Scrap for a granulator drops off a baffle inside the hopper and must slide down the rear wall into the cutting chamber. Please design that wall.

All positions are from the hopper's hinge axis. The base flange's top is 12.5 mm below it, and the flange's opening ends 28 mm in front. The hinge knuckles are 25 mm across and sit on the flange just behind your wall. The baffle's lower edge is 5.5 mm in front and 245 mm above. The slot between it and the wall has to pass runners but stay under 120 mm. An arm can still pass such a slot, so ISO 13857 asks for 850 mm of reach to the knives; from the funnel's brim round the baffle's edge it is 837 mm. The roof's underside is at 579.5 mm. The side plates stand 296 mm apart.

When the hopper is tipped back it lies on a rubber buffer. This needs a flat 46 mm square on the wall's outside, centred 192 mm up the wall from the hinge and 126 mm left of centre. Lifting it off takes an estimated 62 N at a handle 596 mm from the hinge, so the buffer, which its rest meets 175 mm from the hinge, bears 62 × 596/175 = 211 N. Quantity: 300 a year.

The wall is a slide below and one side of a guarded slot above, so I fold one 2 mm DC01 sheet once. It is 296 mm wide and fits between the side plates. One sheet leaves no seam across the path of the scrap.

The slide starts at the rear edge of the flange's opening, with about 1.3 mm of ledge for chips to lie on. It rises at 61° for 241 mm. Scrap slides readily at that slope, and the outer face passes the hinge knuckles with 3.3 mm to spare.

Above the fold the sheet stands upright, 381 mm high to the roof. Its inner face is about 96 mm behind the baffle's edge: wide enough for runners and well under 120 mm. It does not stop an arm, though, and with a funnel 98 mm tall the reach of 837 mm to the knives is 13 mm short of the 850 mm needed. No change to this wall lengthens that way, so I ask the funnel's designer to raise the brim by 20 mm, which makes the funnel 118 mm tall. An arm goes straight down from the brim, so all of this counts: 837 + 20 = 857 mm, 7 mm more than needed. The hopper is safe only with that funnel. Its extra sheet, about 0.3 kg, puts some 7 N more on the buffer, and this wall keeps its shape. The model below holds only this wall.

The buffer's place sets the least length of the slide. The 46 mm flat ends 238 mm up from the foot, and the bend begins at about 240 mm, so the buffer bears on flat sheet. Its flat also reaches 1 mm onto the edge of the left side plate, which stiffens the wall there.

CAD program (CadQuery, mm):

```python
"""Hopper back.

x runs back, y up and z to the right along the hinge. The origin is midway between the side plates,
on the flange's top, 254 in front of the hinge axis and 12.5 below it.
"""

import math
import cadquery as cq


def sin(angle):
    return math.sin(math.radians(angle))


def cos(angle):
    return math.cos(math.radians(angle))


def polar(radius, angle):
    return radius * cos(angle), radius * sin(angle)


def heading(a, b):
    return math.degrees(math.atan2(b[1] - a[1], b[0] - a[0]))


def about(points, origin):
    return [(u - origin[0], v - origin[1]) for u, v in points]


def beside(points, by):
    """The line that runs to the left of the given one."""
    line = []
    for k, point in enumerate(points):
        before = heading(points[k - 1], point) if k else heading(point, points[1])
        after = heading(point, points[k + 1]) if k < len(points) - 1 else before
        turn = (after - before + 180) % 360 - 180
        du, dv = polar(by / cos(turn / 2), before + turn / 2 + 90)
        line.append((point[0] + du, point[1] + dv))
    return line


CHAMBER_TOP = 710
FLANGE_T = 12  # of the hopper
HOPPER_FOOT = CHAMBER_TOP + FLANGE_T
HOPPER_W, HOPPER_T, HOPPER_TOP = 300, 2, 1316
CEILING = HOPPER_TOP - HOPPER_T
TOE = (76, HOPPER_FOOT)
HEEL, KNEE = (305, HOPPER_FOOT), (422, 933)
HOPPER_BACK = about([HEEL, KNEE, (KNEE[0], CEILING)], TOE)

inner = beside(HOPPER_BACK, HOPPER_T)

plate = (
    cq.Workplane("XY")
    .polyline(HOPPER_BACK + inner[::-1])
    .close()
    .extrude(HOPPER_W / 2 - HOPPER_T, both=True)
    # the bend at the knee
    .edges(cq.selectors.NearestToPointSelector((*inner[1], 0)))
    .fillet(HOPPER_T)
    .edges(cq.selectors.NearestToPointSelector((*HOPPER_BACK[1], 0)))
    .fillet(HOPPER_T + HOPPER_T)
)

result = plate
```
